This piece joins a glass syringe barrel to a Luer lock needle and carries the sample between them. All heights are from the barrel's front end, forwards positive.

- Barrel: 7.7 mm outside, bore 3.26 mm, opening to 4.06 mm over the last 1 mm.
- Plunger: its zero is at -6.5. Its soft front lip ends there and must not be touched. The floor of the 2.5 mm recess inside the lip is at -7.3 and is to be stopped, with up to 40 N.
- Lock head, bonded to the glass: a socket 7.95 mm across, a web from 1 to 3 with a 4.8 mm square hole, then a collar with 7 mm thread crests, ending at 11.
- Needle hub: ISO 80369-7 socket, 6% taper, 4.28 mm at the mouth. The male taper is at least 7.5 mm long and stands 2.1 mm or more past the collar.

Locking torque is 120 N mm. It must seal 5 bar against the glass without adhesive in the sample, which may be hexane or acetonitrile. 3,000 a year.

One piece has to seal on glass, wedge in the needle hub and resist solvents. PTFE does all three, so no gasket is needed. It is turned from rod, and the key is milled.

Glue won't hold PTFE, so the head traps it. A 7.5 mm flange, 1.04 mm thick, fills the 1 mm between glass and web and is squeezed by 0.04 mm. Behind it a 3.29 mm spigot, 0.03 over the bore, plugs the glass almost to zero.

A 4.75 mm square key passes through the web and takes the needle's torque, so the seals aren't wrung. At 120 N mm its corners see about 9 MPa, so creep needs a test.

The taper is 8 mm long and 3.98 mm at the tip, which stands 2.3 mm past the collar. At the rear a 2.4 mm boss reaches into the plunger's recess and stops it on the floor, while the face round the boss stays 0.1 mm off the lip. A 1 mm passage runs through.

The model, in CadQuery:

```python
"""Luer cone. Luer male taper on a square key; its flange is squeezed on the end of the glass, and its spigot plugs the bore down to zero.
The solid's heights are from the plunger's zero, 6.5 mm behind the barrel's front end, forwards positive.
FLANGE_Z, GLASS_Z, ZERO_Z and HEAD_Z are from the plunger's thumb end, with the plunger at zero."""

import cadquery as cq

GLASS_L = 92.5  # the ends lie in the fittings
BORE = 3.26
TAPER = 0.06
MALE_L = 8
MALE_D = 3.98
CONE_PROUD = 2.3
LUER_EDGE = 0.3  # lead-in on the cone's tip and in the hub's mouth
HEAD_L = 16
HEAD_SOCKET = 6
SQUARE_AF = 4.8
SPIGOT_D, SPIGOT_L = BORE + 0.03, 6.5  # from zero to the end of the glass
SEAL_D, SEAL_GAP, SQUEEZE = 7.5, 1, 0.04  # the flange is squeezed 4% between glass and web
KEY_AF, KEY_D = SQUARE_AF - 0.05, 6.6  # takes the needle's torque into the head
PASSAGE = 1
LEAD_IN = (0.1, 0.3)  # radial and axial, on the spigot and the key
FLOOR_T = 1.5
BUTTON_H = 12.5
ROD_GAP = 6.3
RECESS_L = 0.8
BOSS_D, LIP_GAP = 2.4, 0.1  # the boss bears on the floor of the plunger's recess; the face round it stays clear of the lip
FLANGE_Z = BUTTON_H + ROD_GAP
GLASS_Z = FLANGE_Z + FLOOR_T
ZERO_Z = GLASS_Z + GLASS_L - SPIGOT_L
HEAD_Z = GLASS_Z + GLASS_L + SEAL_GAP - HEAD_SOCKET
CONE_L = HEAD_Z + HEAD_L + CONE_PROUD - ZERO_Z
SEAL_TOP = SPIGOT_L + SEAL_GAP + SQUEEZE

(rise, run), key_top = LEAD_IN, CONE_L - MALE_L
key_waste = (
    cq.Workplane("XY", origin=(0, 0, SEAL_TOP))
    .circle(SEAL_D / 2)
    .rect(KEY_AF, KEY_AF)
    .extrude(key_top - SEAL_TOP)
)
cone = (
    cq.Workplane("XZ")
    .polyline([
        (0, -RECESS_L), (BOSS_D / 2, -RECESS_L), (BOSS_D / 2, LIP_GAP), (SPIGOT_D / 2 - rise, LIP_GAP),
        (SPIGOT_D / 2, LIP_GAP + run), (SPIGOT_D / 2, SPIGOT_L), (SEAL_D / 2, SPIGOT_L), (SEAL_D / 2, SEAL_TOP),
        (KEY_D / 2, SEAL_TOP), (KEY_D / 2, key_top - run), (KEY_D / 2 - rise, key_top),
        ((MALE_D + TAPER * MALE_L) / 2, key_top), ((MALE_D + TAPER * LUER_EDGE) / 2, CONE_L - LUER_EDGE),
        (MALE_D / 2 - LUER_EDGE, CONE_L), (0, CONE_L),
    ])
    .close()
    .revolve(360, (0, 0, 0), (0, 1, 0))
    .cut(key_waste)
    .faces(">Z").workplane()
    .hole(PASSAGE)
)

result = cone
```
